This cover closes the underside of a camera drone and carries its battery. Heights are from the ground, x from the centreline, y rearward from the middle.

The body's underside is at z 17. Four 3.3 mm bosses stand 0.8 mm below it at (±17.8, −13) and (±17.8, 58), cored for 1.4 mm screws. The battery is 27 mm wide with its underside at z 14.7, and slides in from the rear over y −17.5 to 69.5. Under it hangs a latch tongue, 10 mm wide, from its root at y 44.9 to its free end at y 66 and down to z 11.4, with thumb ribs down to z 11. Its two wings reach x ±8 at y 58.5 to 62.2; the cover must stop their rear faces, and the thumb lifts them to release.

A downward sensor at (0, −29) needs a clear view. The video module above y −31.5 and the battery need air. In a hard landing the battery presses down with 12 N. Stay 8 mm off the ground. We build 30,000 a year.

A shallow ABS tray does this, moulded in one straight pull and painted to match the body. Floor and walls are 1.2 mm thick, and the floor's underside lies at z 13.

Two low rails at x ±10.6 end 0.05 mm under the battery, so it slides on narrow strips, not on the whole floor. The body's bosses drop into 3.45 mm recesses and locate the cover; the screws then only hold it up, with 12 / 4 = 3 N each in a landing.

The floor is cut away round the latch. Beside the opening, two ledges stand 0.2 mm behind the wings and overlap them by 0.8 mm in height. A cheek outside each ledge carries it and guards the wing. Ledges and cheeks are the lowest points, at z 10.9.

An 8 mm hole serves the sensor. Slots 1.3 mm wide let air in: six at the front and fifteen under the battery.

The model, in CadQuery:

```python
"""Belly cover."""

import math
import cadquery as cq

SHUT_OFF = 3  # lean of a window's edges, where the mould's halves shut on each other
INSIDE_R = 0.6
BELLY = 17  # underside of the lower shell
PACK_Y = (-17.5, 69.5)
PACK_Z = (14.7, 40.7)
LATCH_Y = (46.5, 66)
LATCH_W = 10
LATCH_Z = 11.4
WING_Y, WING_X, LATCH_CATCH, LATCH_MARGIN = (58.5, 62.2), 8, 0.8, 0.2
TUNNEL_X = 13.8
BELLY_X, BELLY_Y, BELLY_FLOOR = 21, (-37.5, 64.2), (13, 14.2)
BELLY_SCREWS, BELLY_SEAT, BELLY_SPIGOT = [(x, y) for x in (-17.8, 17.8) for y in (-13, 58)], 15.1, 0.8
FLOW_Y = -29
CLEAR = 1.6
WELL = 3
BOSS = 3.3
WELL_D = 5
LEAD_IN = 0.4


def tan(degrees):
    return math.tan(math.radians(degrees))


def pegs(d, root, tip):
    """Round bosses, or the pins that form holes, at the screws, along z from root to tip; d is their diameter."""
    return cq.Workplane("XY", origin=(0, 0, root)).pushPoints(BELLY_SCREWS).circle(d / 2).extrude(tip - root)


def pad(xs, ys, root, tip, draft=0, r=0):
    """A rectangular rib or pocket along z from root to tip, with its sizes at the tip and corners of radius r."""
    h = abs(tip - root)
    grow = h * tan(draft)
    profile = cq.Sketch().rect(abs(xs[1] - xs[0]) + 2 * grow, abs(ys[1] - ys[0]) + 2 * grow)
    if r:
        profile = profile.vertices().fillet(r + grow).reset()
    plane = cq.Plane((sum(xs) / 2, sum(ys) / 2, root), (1, 0, 0), (0, 0, math.copysign(1, tip - root)))
    return cq.Workplane(plane).placeSketch(profile).extrude(h, taper=draft)


def about(centre, size):
    return centre - size / 2, centre + size / 2


def belly_tray(inset=0.0, top=BELLY - 0.05):
    tray = pad(about(0, 2 * (BELLY_X - inset)), (BELLY_Y[0] + inset, BELLY_Y[1] - inset), top, BELLY_FLOOR[0] + inset, 1.5, 2.5 - inset)
    return tray.faces("<Z").edges().fillet(INSIDE_R if inset else 0.8)


def belly_mouth():
    return pad(about(0, 2 * TUNNEL_X + 0.5), (BELLY_Y[1] - 3, BELLY_Y[1] + 2), BELLY + 1, BELLY_FLOOR[1], SHUT_OFF)


def latch_slot(root, tip):
    """The opening in the belly for the latch's tongue and wings."""
    tongue = pad(about(0, LATCH_W + 0.6), (LATCH_Y[0] - 2.6, BELLY_Y[1] + 2), root, tip)
    wings = pad(about(0, 2 * WING_X + 0.6), (WING_Y[0] - 1, BELLY_Y[1] + 2), root, tip)
    return tongue.union(wings)


def latch_keeper():
    """The right wing catches in front of this ledge, whose cheek guards it."""
    face, top, low = WING_Y[1] + LATCH_MARGIN, LATCH_Z + LATCH_CATCH, LATCH_Z - 0.5
    back = BELLY_Y[1] - 0.3
    ledge = (
        cq.Workplane("YZ")
        .workplane(offset=LATCH_W / 2 + 0.3)
        .polyline([(face, low), (back, low), (back, top - LEAD_IN), (back - LEAD_IN, top), (face, top)])
        .close()
        .extrude(WING_X + 0.5 - LATCH_W / 2)
    )
    return ledge.union(pad((WING_X + 0.3, WING_X + 1.9), (WING_Y[0] - 1, back), BELLY_FLOOR[1] - 0.2, low))


under, floor = BELLY_FLOOR
cover = (
    belly_tray()
    .cut(belly_tray(floor - under, BELLY + 1))
    .cut(belly_mouth())
    .cut(latch_slot(floor + 1, under - 1))
)

# Screw wells, the pack's rails and the keepers of its latch
rail = pad(about(WING_X + 2.6, 1), (PACK_Y[0], BELLY_Y[1] - 1), floor, PACK_Z[0] - 0.05)
cover = (
    cover.union(pegs(WELL_D + 0.4, floor, BELLY - 0.05))
    .union(rail.mirror("YZ", union=True))
    .union(latch_keeper().mirror("YZ", union=True))
    .cut(pegs(WELL, under, BELLY_SEAT))
    .cut(pegs(CLEAR, under, BELLY))
    .cut(pegs(BOSS + 0.15, BELLY, BELLY - BELLY_SPIGOT))
)

# The flow sensor's window, and vents
windows = (
    cq.Workplane("XY", origin=(0, 0, under))
    .pushPoints([(0, FLOW_Y)])
    .circle(4)
    .pushPoints([(x + 2.8 * i, FLOW_Y) for x in (-14, 14) for i in (-1, 0, 1)])
    .slot2D(10, 1.3, 90)
    .pushPoints([(2.8 * i, y) for y in (-4, 14, 32) for i in (-2, -1, 0, 1, 2)])
    .slot2D(14, 1.3, 90)
    .extrude(floor - under)
)

result = cover.cut(windows)
```
